Some laboratories may want to hang a splash shield between our instrument's cabinet and its moving probe column. The shield is not part of the product and has its own support. What we supply is a post that keeps it from leaning on the cabinet.

The post stands on the side of the cabinet's top cover, which is painted 2 mm aluminium sheet. There is a 5.5 mm hole for it, and an M5 screw comes through from inside with 10 mm of thread showing. A tube clip on the same face stands 15 mm high, and the shield must clear it with room for fingers. At its nearest, the column passes 80 mm from the cover.

The only loads are the shield leaning on the post and an occasional knock from a hand. The post is in plain view and gets wiped with 70% ethanol. One per instrument, 300 a year.

The load is small, so the post is sized by reach and by its seat on thin sheet. It is 27 mm long. That holds the shield 12 mm clear of the tube clip and leaves 53 mm between the post's end and the passing column.

A diameter of 25 mm gives it a broad foot. If a hand knocks the end sideways, the foot bears on the sheet up to 12.5 mm from the screw, where a thin post would dent the paint and work loose.

It is a plain round part, so I turn it from 6061-T6 bar. Tumbling takes off the burrs, and anodising gives a surface that stands up to wiping.

The M5 thread is 12 mm deep for the 10 mm of screw, so the screw clamps the sheet before it runs out of thread. The hole is blind, which leaves the visible end closed and easy to wipe. That end has a 1 mm chamfer so that it does not scratch the shield or a hand.

The model, in CadQuery:

```python
"""Shield stud."""

import cadquery as cq

PITCH = 0.8
CORE = 4.2
STUD_D = 25
STUD_L = 27

result = (
    cq.Workplane("XY")
    .circle(STUD_D / 2)
    .extrude(STUD_L)
    .faces(">Z")
    .chamfer(1)
    .faces("<Z")
    .workplane(origin=(0, 0, 0))
    .hole(5, 12)
    .faces("<Z")
    .workplane(origin=(0, 0, 0))
    .hole(CORE, 12 + 3 * PITCH)
)
```
